The iron core of a servo motor's rotor is 56 mm long and built from these sheets, 134,400 a year. It sits on a 32.9 mm shaft seat with one keyway, 5 mm wide and 2.5 mm deep, and passes on 14 N m at peak. Two rings of eight magnets are bonded round it, one on each half of its length. Each magnet is an arc of 36 degrees with a 25 mm inner radius, 3 mm thick. To cancel cogging, the two rings must stand 7.5 degrees apart, and the magnets must be placed without a jig.

The magnets' field stands almost still in the rotor's iron, so losses are low and 0.5 mm sheet of an ordinary grade, M400-50A, is enough. At this number a progressive die is the obvious tool.

The sheet is 50 mm across, to match the magnets. Eight ribs, 3.5 mm wide and 1 mm high, stand in the 3.9 mm gaps between the arcs and place them.

The 7.5 degrees could need a second keyway or a second die. Instead, the ribs are set 3.75 degrees off symmetry about the tab. Sheets in one half of the core lie face up and those in the other half face down, and the ribs then stand 7.5 degrees apart with every tab in the same keyway.

The bore is 33 mm, which leaves room for bonding. The tab is 4.8 mm wide and 2 mm deep. At peak it takes 14 / 0.0165 = 850 N, spread over the whole core.

The part in build123d (millimetres):

```python
"""Rotor lamination."""

from build123d import *

BOND_PLAY = 0.1
STATOR_BORE = 58
POLES = 8
SKEW = 7.5
AIR_GAP = 0.5
BAND_T = 0.5
MAGNET_T = 3
ROTOR_SHEET = 0.5
MAGNET_D = STATOR_BORE - 2 * (AIR_GAP + BAND_T)
CORE_D = MAGNET_D - 2 * MAGNET_T
CORE_BORE, RIB_W, RIB_H = 33, 3.5, 1
CORE_KEY_W = 5
TAB_H = 2
POLE_ANGLE = 90 + SKEW / 2  # the second stack is the first one turned over about its tab
TAB_W = CORE_KEY_W - 2 * BOND_PLAY

with BuildPart() as lamination:
    with BuildSketch() as blank:
        Circle(CORE_D / 2)
        with PolarLocations(CORE_D / 2, POLES, POLE_ANGLE + 180 / POLES):
            RectangleRounded(2 * RIB_H, RIB_W, 0.3)  # ribs that place the magnets
        Circle(CORE_BORE / 2, mode=Mode.SUBTRACT)
        with Locations((0, CORE_BORE / 2)):
            RectangleRounded(TAB_W, 2 * TAB_H, 0.3)
    extrude(amount=ROTOR_SHEET / 2, both=True)

result = lamination.part
```
